Each of a gripper's two metal fingers needs a soft face, so that a package of up to 11 kg does not slip out. The finger offers a flat seat, from 48 to 122 mm from its pivot and at least 30 mm wide, with a window through its middle; the seat lies 5 mm below the plane in which the fingertips meet. The fingers press with 190 N when nearly shut and up to 1.7 kN fully open, outdoors and on wet or dusty things, and 80 pieces are needed a year.

Two pads share 11 kg, so each must hold 54 N by friction. At the weakest grip, 190 N, that takes a coefficient of 0.28. Natural rubber gives more on most dry surfaces; wet ones need a trial.

The pad is 6 mm thick, so it stands 1 mm proud of the fingertips and a flat package meets rubber first. A 5 mm pad, level with the tips, would miss the need: on a stiff package the hard tips would take much of the 190 N, which the sum above gives wholly to the rubber, and bare metal may slip. 190 N is 0.1 MPa, which squeezes the pad by only 0.3 mm even at a modulus of 2 MPa, so the tips stay clear. The price is that the empty tips stop 1 to 2 mm apart, because the pads meet first. It is 70 x 28 mm, which leaves 1 mm of seat at each side where the finger is narrowest, so no rubber edge stands out to be peeled off. At 1.7 kN the pressure is about 0.9 MPa.

It is glued. About 1,400 mm² of seat remains round the window, so the bond sees only 0.04 MPa in shear. A worn pad is scraped off and replaced.

Being flat, it is cut by laser from sheet without a mould. The corners have a 3 mm radius, because a sharp corner lifts first.

CAD program (build123d, mm):

```python
"""Finger pad."""

import math
from build123d import *

PAD_X = (52, 122)
PAD_T = 5  # from the seat to the plane of the fingertips
PAD_PROUD = 1  # beyond that plane, so that a stiff package bears on rubber and not on the tips


def both(size, middle=0):
    return middle - size, middle + size


def outline(*corners):
    """A sketch through corners (x, y), (x, y, radius) or (x, y, -chamfer)."""
    spots, turns = [Vector(*c[:2]) for c in corners], []
    for k, corner in enumerate(corners):
        here, size = spots[k], corner[2] if len(corner) > 2 else 0
        back, on = (spots[k - 1] - here).normalized(), (spots[(k + 1) % len(spots)] - here).normalized()
        half = math.radians(back.get_angle(on)) / 2
        leg = size / math.tan(half) if size > 0 else -size
        crown = here + (back + on).normalized() * (size / math.sin(half) - size) if size > 0 else None
        turns.append((here + back * leg, crown, here + on * leg))
    return closed(turns)


def closed(turns):
    with BuildSketch() as sketch:
        with BuildLine():
            for (start, crown, end), following in zip(turns, turns[1:] + turns[:1]):
                if (end - start).length > 1e-6:
                    Line(start, end) if crown is None else ThreePointArc(start, crown, end)
                if (following[0] - end).length > 1e-6:
                    Line(end, following[0])
        make_face()
    return sketch.sketch


def rect(xs, ys, corner=0):
    return outline((xs[0], ys[0], corner), (xs[1], ys[0], corner), (xs[1], ys[1], corner), (xs[0], ys[1], corner))


def prism(sketch, start, end, plane=Plane.XY, mode=Mode.ADD):
    extrude(plane.offset(min(start, end)) * sketch, amount=abs(end - start), dir=plane.z_dir, mode=mode)


with BuildPart() as pad:
    prism(rect(PAD_X, both(14), 3), 0, PAD_T + PAD_PROUD)

result = pad.part
```
